- This is the turning core of a slow hydraulic vane motor, 220 bar, 25 rpm, 644 N m before friction.
- Datum: the motor's axis and the middle of its height.
- Two flat covers, 40 mm apart, close it above and below.
- The cam track around it has a radius of 48 mm at its two low parts and 56 mm at its two high ones.
- Eight vanes, evenly spaced, each 4.95 mm thick and 16.5 mm long, follow the track. Two 2.9 mm springs push each one out, 10 mm above and below the middle.
- Oil reaches the vanes' inner ends from a ring groove in each cover, radius 30.5 to 36 mm.
- The shaft is an octagon 50.4 mm across flats. It bows slightly under load, and the core must not rub when it does.
- 300 a year.

Leakage and strength pull against each other here: the slots must be deep, yet leave metal over the shaft. I turn a 95.2 mm disc, 0.4 mm clear of the track's low parts, and 39.96 mm high, which leaves 0.02 mm at each cover.

The octagonal bore is broached 50.55 mm across flats. Its 0.15 mm of play lets the rotor find its own place between the covers when the shaft bows.

Each 5 mm slot lies over a flat. Its floor, at a radius of 30.2 mm, is then 4.9 mm from the bore. Over a corner only 2.8 mm would remain. The floor is a drilled 7 mm hole, so no sharp notch starts a crack, and oil can run along under the vane. Two shallow dishes in it seat the springs.

42CrMo4 is hardened to 50 HRC because the vanes bear on the slot walls as they slide. Slots and end faces are ground afterwards.

The part in FreeCAD (millimetres):

```python
"""Rotor. Each slot lies over a flat of the octagon, so that each tooth sits on a corner of the shaft."""

import FreeCAD as App
import Part
from FreeCAD import Vector
from math import cos, radians, sin


def polar(r, angle, z=0):
    return Vector(r * cos(radians(angle)), r * sin(radians(angle)), z)


def radial(r, angle, z):
    turn = App.Rotation(Vector(0, 0, 1), angle) * App.Rotation(Vector(0, 1, 0), 90)
    return App.Placement(polar(r, angle, z), turn)


RING_H = 40
LAND_R = 48
CAM_GAP, SIDE_GAP = 0.4, 0.02  # the rotor floats on the shaft: ground with the ring, it finds its own place between the covers
ROTOR_D, ROTOR_H = 2 * (LAND_R - CAM_GAP), RING_H - 2 * SIDE_GAP
VANE_ANGLES = range(0, 360, 45)
SLOT_W = 5
SLOT_ROOT = 30.2
ROOT_HOLE_D = 7
ROOT_HOLE_R = SLOT_ROOT + ROOT_HOLE_D / 2  # each slot ends in a drilled hole, which leaves no notch in the rotor
SPRING_ZS = (-10, 10)
SPRING_SEAT = SLOT_ROOT - 0.1
SEAT_D = 4.763
SEAT_FILLET = 0.762
DRIVE_FLATS = 50.4
DRIVE_PLAY = 0.15

ROTOR_FLATS = DRIVE_FLATS + DRIVE_PLAY


def spring_dish():
    """A spring's seat in the floor of a slot, with a round corner at its bottom."""
    dish = Part.makeCylinder(SEAT_D / 2, ROOT_HOLE_D / 2)
    bottom = [e for e in dish.Edges if abs(e.CenterOfMass.z) < 1e-6]
    return dish.makeFillet(SEAT_FILLET, bottom)


rotor = Part.makeCylinder(ROTOR_D / 2, ROTOR_H, Vector(0, 0, -ROTOR_H / 2))

half_step = 180 / len(VANE_ANGLES)
corner_r = ROTOR_FLATS / 2 / cos(radians(half_step))
corners = [polar(corner_r, a + half_step, -ROTOR_H) for a in VANE_ANGLES]
octagon = Part.Face(Part.makePolygon(corners + corners[:1]))
rotor = rotor.cut(octagon.extrude(Vector(0, 0, 2 * ROTOR_H)))

root_hole = Part.makeCylinder(ROOT_HOLE_D / 2, 2 * ROTOR_H, Vector(ROOT_HOLE_R, 0, -ROTOR_H))
slot = Part.makeBox(ROTOR_D / 2, SLOT_W, 2 * ROTOR_H, Vector(ROOT_HOLE_R, -SLOT_W / 2, -ROTOR_H))
slot = root_hole.fuse(slot)
for a in VANE_ANGLES:
    rotor = rotor.cut(slot.rotated(Vector(0, 0, 0), Vector(0, 0, 1), a))

dish = spring_dish()
for a in VANE_ANGLES:
    for z in SPRING_ZS:
        rotor = rotor.cut(dish.transformed(radial(SPRING_SEAT, a, z).toMatrix()))

result = rotor.removeSplitter()
Part.show(result)
```
